On the front of a small desktop machine, a status lamp has to show through the cover as an evenly lit dot. This part passes the light and fills the cover's hole.

- Datum: the circuit board's front face, z toward the viewer, on the lamp's axis.
- The lamp is soldered to the board on that axis.
- The cover's underside is at z = 2.2 mm and its outer face at z = 4.4 mm. Its hole is 8.6 mm across.
- The part goes in from behind before the cover is closed, and must not fall out either way or press on the board.
- It should end flush with the cover.
- Indoor use, no load beyond a fingertip.
- 150 a year.

Cover and board can hold this piece between them, so it needs no glue or screw to stay in. A flange 9.8 mm across is too large for the 8.6 mm hole and catches 0.6 mm all round. It is 1.9 mm high in a 2.2 mm space, which leaves 0.3 mm so that closing the cover doesn't load the board.

The body is 8.4 mm across, with 0.1 mm of clearance all round, and ends at 4.4 mm with a 0.3 mm chamfer. That is flush while the flange rests on the board. The flange's 0.3 mm of play also lets the piece slide forward, so it can stand up to 0.3 mm proud, which is the height of the chamfer. As drawn, then, it doesn't surely end flush. The flange must run from 0.3 to 2.2 mm instead of from 0 to 1.9 mm, with front and hollow left where they are, and two dots of glue must hold it against the cover's underside. The front then stays at 4.4 mm, and the 0.3 mm lies between flange and board.

White PETG scatters the light. The front is 1.2 mm thick, and the hollow behind it makes room for the lamp: 6 mm across at the board, narrowing to 3.6 mm. That cone lets the piece print on its flange without support inside, where marks would show as shadows.

CAD program (CadQuery, mm):

```python
"""Lamp window. A thimble over the status lamp; its flange is trapped between cover and controller."""

import cadquery as cq

COVER_THICK = 4.4
COVER_WALL = 2.2
LAMP_D = 8.4

r, flange = LAMP_D / 2, COVER_THICK - COVER_WALL - 0.3
window = (
    cq.Workplane("XZ")
    .polyline([
        (3, 0),
        (r + 0.7, 0),
        (r + 0.7, flange),
        (r, flange),
        (r, COVER_THICK - 0.3),
        (r - 0.3, COVER_THICK),
        (0, COVER_THICK),
        (0, COVER_THICK - 1.2),
        (1.8, COVER_THICK - 1.2),
        (3, flange - 0.1),
    ])
    .close()
    .revolve(360, (0, 0, 0), (0, 1, 0))
)

result = window
```
